Between the fixed and the shelf-carrying member of a ball slide runs this intermediate one, on 3 mm balls both outside and inside. Heights are from the fixed member's back face, widths from the centreline, lengths from this member's own front end.

- Outer ball rows: 17.26 mm either side, 5.74 mm high. Inner rows: 12.96 mm, 7.31 mm high.
- Below it, 9 mm screw heads on the centreline reach 2.7 mm high. Above it, the inner member's web starts at 10 mm.
- Shut, its rear end meets a buffer at 482 mm.
- Hard stops on the centreline's two sides, 4.6 mm out: facing up at 87.5 mm, facing down at 429 mm.
- Two rubber catches fit 28 × 6 mm slots at 54.5 and 462 mm.
- Held out, it must give access to screw heads at 269.5 and 319.5 mm.
- Bending moment: 79 N·m in the plane of the height of the rack, plus side pushes.
- Number needed: 20,000 a year.

The member must put four raceways and 79 N·m into a section about 9 mm deep. I roll form it from 1.52 mm S355 and zinc plate it.

Each leg is bent into an S, so the same sheet wraps the outer ball on one side and the inner ball on the other. The section modulus comes to about 570 mm³, so the stress is 79,000 / 570 = about 140 MPa, against 355.

The web's middle is raised 4.1 mm as a rib with a 13.4 mm flat. Its underside lies 5.6 mm high, clear of the 2.7 mm screw heads, which a flat web at 1.5 mm would strike. The rib costs some stiffness sideways, as it brings the web nearer the neutral axis for that bending: the second moment is about 370 mm⁴, against 450 with a flat web.

The catch slots and two 9.5 mm access holes lie in the rib, close to the neutral axis, where they cost little strength. Two pairs of wings make the stops, one up and one down. They and the small end tabs that keep the ball retainers in are bent once the member is fitted.

The part in FreeCAD (millimetres):

```python
"""Middle member."""

from math import cos, radians, sin

import FreeCAD as App
import Part
from FreeCAD import Vector

SLIDE_H = 40  # height of the fixed member, over its raceways
MIDDLE_L = 482
OUTER_T, RAIL_T = 1.21, 1.52  # 18 gauge outside, 16 gauge for the members that run out
RAIL_R = 1.25
STAGE = 250  # travel of each moving member
BALL = 3  # graded to each lot of raceways
RACE_R = BALL / 2 + 0.03
RACE_ANGLE = 20
TIP_ANGLE = 35
MIDDLE_LIP = 2.2
MIDDLE_Z = 1.5
RIB_W = 13.4
RIB_Z, RIB_ANGLE = 5.6, 75  # the rib clears the screw heads
FRONT_HOLES = (25, 75)
ACCESS_HOLE = 9.5
SLIT = 1.6  # punched beside the wings
STOP_L, STOP_Y, STOP_H = 10, 4.6, 2.6  # pull-out stops: pairs of wings that meet edge on
STOP_SET = 25
KEEPER_W, KEEPER_H = 2.5, 2  # tabs at the ends of the raceways, which keep the ball retainers in
DIMPLE_X = 305
DETENT_L, DETENT_W, DETENT_RIM, DETENT_SET = 30, 8, 1, 5
DETENT_SEAT = 3
CUSHION = 4  # the last of each stage, from the detent's seat to the stops
RACE_COS, RACE_SIN = cos(radians(RACE_ANGLE)), sin(radians(RACE_ANGLE))
RAIL_BEND = RAIL_R + RAIL_T
OUTER_ROW_Y = SLIDE_H / 2 - OUTER_T - RACE_R
OUTER_ROW_Z = MIDDLE_Z + RAIL_BEND + (RACE_R + RAIL_BEND) * RACE_SIN
RIB_TOP = RIB_Z + RAIL_T
RIB_COS, RIB_SIN = cos(radians(RIB_ANGLE)), sin(radians(RIB_ANGLE))
RIB_WALL = (RIB_Z - MIDDLE_Z - (RAIL_R + RAIL_BEND) * (1 - RIB_COS)) / RIB_SIN
RIB_FOOT = RIB_W / 2 + (RAIL_R + RAIL_BEND) * RIB_SIN + RIB_WALL * RIB_COS
MIDDLE_SECTION = [(RIB_W / 2, -RIB_ANGLE, RAIL_R), (RIB_WALL, RIB_ANGLE, RAIL_R),
                  (OUTER_ROW_Y - (RACE_R + RAIL_BEND) * RACE_COS - RIB_FOOT, 90 + RACE_ANGLE, RAIL_R),
                  (0, -2 * RACE_ANGLE, RACE_R), (0, RACE_ANGLE + TIP_ANGLE, RACE_R), (MIDDLE_LIP, 0, 0)]
MIDDLE_X = RAIL_T  # behind the inner member's flange
HELD = STAGE - CUSHION
FRONT_SEAT, REAR_SEAT = DIMPLE_X - MIDDLE_X - HELD, MIDDLE_L - DETENT_SET - DETENT_L / 2 - DETENT_SEAT
DETENTS = (FRONT_SEAT - DETENT_SEAT, REAR_SEAT + DETENT_SEAT)
ACCESS_HOLES = [x + HELD - MIDDLE_X for x in FRONT_HOLES]
FRONT_STOP = FRONT_SEAT + STOP_SET
REAR_STOP = REAR_SEAT - STOP_SET
STOP_ROOT = STOP_Y + RAIL_R + RAIL_T / 2  # where the wings leave the web
BOTH = (1, -1)


def profile(origin, x_axis, y_axis, steps, t):
    """The edge of a bent sheet that starts along x and lies between y = 0 and t."""
    sides = []
    for face in (0, t):
        x, y, way = 0, face, 0
        points, vias = [origin + x_axis * x + y_axis * y], []
        for flat, angle, radius in steps:
            if flat:
                x, y = x + flat * cos(radians(way)), y + flat * sin(radians(way))
                points.append(origin + x_axis * x + y_axis * y)
                vias.append(None)
            if angle:
                r = radius + (t - face if angle > 0 else face)
                if angle < 0:
                    r = -r
                start = radians(way)
                via, end = [(x + r * (sin(a) - sin(start)), y - r * (cos(a) - cos(start)))
                            for a in (radians(way + angle / 2), radians(way + angle))]
                x, y = end
                way += angle
                points.append(origin + x_axis * x + y_axis * y)
                vias.append(origin + x_axis * via[0] + y_axis * via[1])
        sides.append((points, vias))
    (near, near_vias), (far, far_vias) = sides
    route = [*zip(near_vias, near[1:]), (None, far[-1]), *zip(far_vias[::-1], far[-2::-1]), (None, near[0])]
    edges = []
    last = near[0]
    for via, point in route:
        curve = Part.Arc(last, via, point) if via is not None else Part.LineSegment(last, point)
        edges.append(curve.toShape())
        last = point
    return Part.Wire(edges)


def tab(origin, along, toward, height, width):
    """A tongue bent up square, to stand so high over its sheet."""
    steps = [(0, 90, RAIL_R), (height - RAIL_R, 0, 0)]
    across = along.cross(toward) * width
    return Part.Face(profile(origin - across * 0.5, along, toward, steps, RAIL_T)).extrude(across)


def with_stop(member, x, back, way):
    """The wings, bent up (1) or down (-1) from the web's back once the members are together."""
    for side in BOTH:
        root = Vector(x, side * STOP_ROOT, back)
        member = member.fuse(tab(root, Vector(0, -side, 0), Vector(0, 0, way), STOP_H, STOP_L))
    return member


def with_keepers(member):
    """The tongues, bent across the raceways once the balls are in."""
    for side in BOTH:
        root = Vector(MIDDLE_L, side * (OUTER_ROW_Y - RACE_R - RAIL_T), OUTER_ROW_Z)
        member = member.fuse(tab(root, Vector(1, 0, 0), Vector(0, side, 0), KEEPER_H, KEEPER_W))
    return member


def slot(x, length, width):
    r = width / 2
    half = length / 2 - r
    a, b = Vector(x - half, -r, RIB_Z), Vector(x + half, -r, RIB_Z)
    c, d = Vector(x + half, r, RIB_Z), Vector(x - half, r, RIB_Z)
    outline = Part.Wire([
        Part.LineSegment(a, b).toShape(),
        Part.Arc(b, Vector(x + half + r, 0, RIB_Z), c).toShape(),
        Part.LineSegment(c, d).toShape(),
        Part.Arc(d, Vector(x - half - r, 0, RIB_Z), a).toShape(),
    ])
    return Part.Face(outline).extrude(Vector(0, 0, RAIL_T))


def middle_blank():
    section = profile(Vector(0, 0, RIB_Z), Vector(0, 1, 0), Vector(0, 0, 1), MIDDLE_SECTION, RAIL_T)
    half = Part.Face(section).extrude(Vector(MIDDLE_L, 0, 0))
    middle = half.fuse(half.mirror(Vector(0, 0, 0), Vector(0, 1, 0))).removeSplitter()
    openings = []
    for x in ACCESS_HOLES:  # over the front screws when the slide is held out
        openings.append(Part.makeCylinder(ACCESS_HOLE / 2, RAIL_T, Vector(x, 0, RIB_Z)))
    for x in DETENTS:
        openings.append(slot(x, DETENT_L - 2 * DETENT_RIM, DETENT_W - 2 * DETENT_RIM))
    for x in (FRONT_STOP, REAR_STOP):
        corner = Vector(x - STOP_L / 2 - SLIT, -STOP_ROOT, RIB_Z)
        openings.append(Part.makeBox(STOP_L + 2 * SLIT, 2 * STOP_ROOT, RAIL_T, corner))
    for opening in openings:
        middle = middle.cut(opening)
    return middle


stopped = with_stop(with_stop(middle_blank(), FRONT_STOP, RIB_Z, 1), REAR_STOP, RIB_TOP, -1)

result = with_keepers(stopped).removeSplitter()
Part.show(result)
```
